Design the body of a toy's battery box, which also carries the machine above it. Datum: box centre, X along the cells, Z up.

- **Cells:** six AA, 14.3 x 50.3 mm, at y = -11.6, 3.2 and 18, z = ±7.75. Contacts 0.3 mm thick at both ends, plus a 3.1 mm fitted spring, up to 6 N a cell. Contact feet have 1.7 mm holes at x = ±23, y = -4.2 and 10.6.
- **Board:** 53.6 x 23.4 x 1.6 mm, upright, rear face at y = -20.35. Through the -Y wall: switch slider, 5 x 4 mm, at x = 8 (±3 mm travel), 12 x 6 mm plug at -15, lamp at 22.5.
- **Wires:** 1 mm thick. One joins the two layers of cells through the floor at (0, 25.2); two run from the cells to the board, close to the end walls.
- **Lids:** seat at z = ±12; looped tabs at both ends, y = ±16, openings 3.3 mm wide, |z| 3.8 to 6.6.
- **4.9 mm pin holes:** along X at (±32; 0, ±8; 0) and (±40, ±24, 8); along Y at (±40, ±24, -8).

About 6 N on any corner hole. Four side cores at most. 50,000 a year.

Two layers of cells and two lids suggest a frame open above and below, with one floor across the middle. I mould it in ABS and part it through that floor, so each half of the tool draws one bay.

The floor is 1.1 mm thick and the walls 1.2 mm beside it, drafted to 0.95 mm at the rims. Inside length is 54.0 mm: a 50.3 mm cell, two 0.3 mm contacts and the 3.1 mm spring. Two cradle ribs in each bay, which rise 2.65 mm above the floor, keep the cells in their rows. A partition separates them from the board.

The contacts drop over 1.6 mm pegs, whose ends are then heat-staked into 2.6 mm heads, so no screws are needed. Barbs 0.5 mm proud on the end walls catch the lids' loops.

The corner holes sit in posts outside the cell bay. Between its two bars each post is a web, 1.2 mm thick and 15.7 mm long, whose middle lies 3.3 mm beside the holes. 6 N there bends it by 20 N·mm; over 15.7 x 1.2² / 6 = 3.8 mm³ that is about 5 MPa, and ABS yields near 40. Load from the holes at x = ±32 crosses the end walls to reach the posts. Four side cores form the pin holes, the barbs, the gaps in the posts and the front openings, which is the tool's limit.

The program draws the pegs with their heads already formed; the tool is cut from it with `staked = False`, which leaves them straight. The slot behind the hole along X in each upper bar sets how far the bars' edges can be rounded. A 3 mm radius would leave only 0.05 mm between the slot and the bar's lower edge, too thin for ABS to fill. The radius is therefore 1.5 mm, which leaves about 0.67 mm there.

The part in CadQuery (millimetres):

```python
"""Box shell. A frame, open above and below: cell bay with a floor and cradles in the middle, board bay in front, pin lugs, bars and barbs at both ends."""

import math
import cadquery as cq

M = 8.0                         # one module: the hole pitch
WIDE = 7.4
THICK = 7.8
HOLE = 4.9                      # kit pin hole
RECESS, RECESS_DEEP = 6.2, 0.8  # at both mouths, for a pin's collar or lip
DRAFT = 0.6
PLAY = 0.2
BOX_X, BOX_Y, BOX_Z, BOX_WALL = 28.2, 28.0, 12.0, 1.2   # half sizes
CELL_D = 14.3
CELL_PITCH = 14.8
CELL_Y = 3.2
CELL_Z = 7.75
PARTITION, CRADLE_X, CRADLE_HIGH = -19.6, 12.0, 3.2   # the cells lie in two cradle ribs
TAB_Y = 16.0
BARB, BARB_WIDE, BARB_Z = 0.5, 3.0, 4.3   # its catch slopes 45 degrees, so that a lid's end comes off when it is lifted with about 12 N
BAR_ROUND = 1.5                 # the edges of the eight bars that carry the box; leaves 0.67 beside the slot behind an upper hole
BOX_FLOOR, PEG, PEG_IN, PEG_HEAD = 0.55, 1.6, 4.0, (2.6, 0.6)   # half the middle floor; the pegs that are staked over the contacts
STRIP = 0.3
BOARD_THICK = 1.6
BOARD_BACK = -20.35
SWITCH_X = 8.0
SWITCH_THROW = 3.0
SOCKET_X = -15.0
LAMP_X = 22.5


def side_hole():
    """A pin hole that a slide forms: straight, so that one core can run through it."""
    top, step = THICK / 2, THICK / 2 - RECESS_DEEP
    return (
        cq.Workplane("XZ")
        .polyline([(0, -top), (RECESS / 2, -top), (RECESS / 2, -step), (HOLE / 2, -step), (HOLE / 2, step), (RECESS / 2, step), (RECESS / 2, top), (0, top)])
        .close()
        .revolve(360, (0, 0, 0), (0, 1, 0))
    )


def pocket(outline, deep, top):
    """A drafted opening: the outline (drawn on XY) is its mouth at height top, and it narrows downwards."""
    return outline.extrude(deep, taper=DRAFT).mirror("XY").translate((0, 0, top))


def widening(high):
    """How much wider the draft makes an opening over a height."""
    return 2 * high * math.tan(math.radians(DRAFT))


CELL_ROWS = [CELL_Y + k * CELL_PITCH for k in (-1, 0, 1)]
BOX_POSTS = [(x * M, y * M) for x in (-5, 5) for y in (-3, 3)]
BOX_IN_X, BOX_IN_Y = BOX_X - BOX_WALL, BOX_Y - BOX_WALL


def panel_holes():
    """For the slider, the plug and the lamp."""
    return (
        cq.Workplane("XZ", origin=(0, 0.2 - BOX_IN_Y, 0))
        .moveTo(SWITCH_X, 0).rect(5 + 2 * SWITCH_THROW, 4.4)
        .moveTo(SOCKET_X, 0).rect(12.4, 6.4)
        .moveTo(LAMP_X, 0).circle(1.2)
        .extrude(2)
    )


def bar_edges():
    """What is taken off the outside of the box's corner posts, so that each stands as two round-edged bars on a web."""
    inner = 3 * M - THICK / 2
    side = cq.Workplane("YZ", origin=(BOX_X, 0, 0))
    bars = (
        side.pushPoints([(inner, M), (inner, -M)])
        .rect(2 * THICK + 0.1, M + 0.1)
        .extrude(3 * M)
        .edges("|X").fillet(BAR_ROUND)
    )
    cut = side.center(inner + BOX_WALL + M, 0).rect(2 * M, 4 * M).extrude(3 * M).cut(bars)
    cut = cut.union(cut.mirror("XZ"))
    return cut.union(cut.mirror("YZ"))


staked = True

head, high = PEG_HEAD if staked else (PEG, PEG_HEAD[1] * (PEG_HEAD[0] / PEG) ** 2)
foot, bar = BOX_FLOOR + STRIP, 5 * M + THICK / 2 - BOX_IN_X
barb = (
    cq.Workplane("XZ", origin=(0, BARB_WIDE / 2, 0))
    .polyline([(BOX_X - 0.2, BARB_Z - BARB - 0.2), (BOX_X + BARB, BARB_Z), (BOX_X + BARB, BARB_Z + 0.3), (BOX_X - 0.2, BARB_Z + 1.9)])
    .close()
    .extrude(BARB_WIDE)
)

# the upper half: walls and corner posts
posts = cq.Workplane("XY").rarray(2 * BOX_IN_X + bar, 6 * M, 2, 2).rect(bar, THICK).extrude(BOX_Z, taper=DRAFT)
wider = widening(BOX_Z)
shell = (
    cq.Workplane("XY")
    .rect(2 * BOX_X, 2 * BOX_Y)
    .extrude(BOX_Z, taper=DRAFT)
    .union(posts)
    .cut(pocket(cq.Workplane("XY").rect(2 * BOX_IN_X + wider, 2 * BOX_IN_Y + wider), BOX_Z, BOX_Z))
    .cut(pocket(cq.Workplane("XY").rarray(2 * BOX_X + 7.4, 6 * M - 1.6, 2, 2).rect(5.0, 3.6), M - BOX_WALL, BOX_Z))
)
for y in (-TAB_Y, TAB_Y):
    for turn in (0, 180):
        shell = shell.union(barb.rotate((0, 0, 0), (0, 0, 1), turn).translate((0, y, 0)))

# partition and board stops
shell = shell.union(
    cq.Workplane("XY")
    .center(0, PARTITION)
    .rect(2 * BOX_IN_X - 9, BOX_WALL + 0.2)
    .extrude(BOX_Z - 2, taper=DRAFT)
)
shell = shell.union(
    cq.Workplane("XY")
    .pushPoints([(x * (BOX_IN_X - 0.3), BOARD_BACK - BOARD_THICK - 0.7) for x in (-1, 1)])
    .rect(2.4, BOX_WALL + 0.1)
    .extrude(BOX_Z - 2, taper=DRAFT)
)

# pegs
pegs = [(x * (BOX_IN_X - PEG_IN), CELL_Y + y * CELL_PITCH / 2) for x in (-1, 1) for y in (-1, 1)]
shell = shell.union(cq.Workplane("XY").pushPoints(pegs).circle(PEG / 2).extrude(foot))
shell = shell.union(cq.Workplane("XY", origin=(0, 0, foot)).pushPoints(pegs).circle(head / 2).extrude(high))

# middle floor
shell = shell.union(
    cq.Workplane("XY")
    .moveTo(0, (PARTITION + BOX_Y - 0.6) / 2)
    .rect(2 * BOX_X - 1, BOX_Y - 0.6 - PARTITION)
    .moveTo(0, BOX_IN_Y - 1.6)
    .circle(1.0)
    .extrude(BOX_FLOOR)
)

# cradles
cradle_long = CELL_ROWS[-1] + CELL_D / 2 - 0.7 - PARTITION
for x in (-CRADLE_X, CRADLE_X):
    side = cq.Workplane("YZ", origin=(x - BOX_WALL / 2, 0, 0))
    cells = side.pushPoints([(y, CELL_Z) for y in CELL_ROWS]).circle(CELL_D / 2 + PLAY).extrude(BOX_WALL)
    cradle = (
        side.center(PARTITION + cradle_long / 2, CRADLE_HIGH / 2)
        .rect(cradle_long, CRADLE_HIGH)
        .extrude(BOX_WALL)
        .cut(cells)
    )
    shell = shell.union(cradle)

# pin lugs
wider = widening(WIDE / 2)
lugs = (
    cq.Workplane("XY")
    .pushPoints([(BOX_X + 3.6, 0), (-BOX_X - 3.6, 0)])
    .rect(THICK + 0.4, 2 * M + WIDE)
    .extrude(WIDE / 2, taper=DRAFT)
    .cut(pocket(cq.Workplane("XY").rarray(2 * BOX_X + 0.8, M, 2, 3).rect(1.0 + wider, RECESS + wider), WIDE / 2, WIDE / 2))
)
shell = shell.union(lugs)

shell = shell.union(shell.mirror("XY"))
shell = shell.cut(bar_edges())

# pin holes
along_x = side_hole().rotate((0, 0, 0), (0, 1, 0), 90)
along_y = side_hole().rotate((0, 0, 0), (1, 0, 0), 90)
for place in [(x * 4 * M, y * M, 0) for x in (-1, 1) for y in (-1, 0, 1)] + [(x, y, M) for x, y in BOX_POSTS]:
    shell = shell.cut(along_x.translate(place))
shell = shell.cut(
    pocket(
        cq.Workplane("XY").rarray(10 * M - THICK + 2 * RECESS_DEEP - 1.1, 6 * M, 2, 2).rect(1.2, RECESS + 0.1),
        BOX_Z - M + RECESS / 2,
        BOX_Z,
    )
)
for x, y in BOX_POSTS:
    shell = shell.cut(along_y.translate((x, y, -M)))
    shell = shell.cut(
        cq.Workplane("XY")
        .box(RECESS, 2 * RECESS_DEEP, M, centered=(True, True, False))
        .translate((x, y - math.copysign(THICK / 2, y), RECESS / 2 - 2 * M))
    )
shell = shell.cut(panel_holes())

result = shell
```
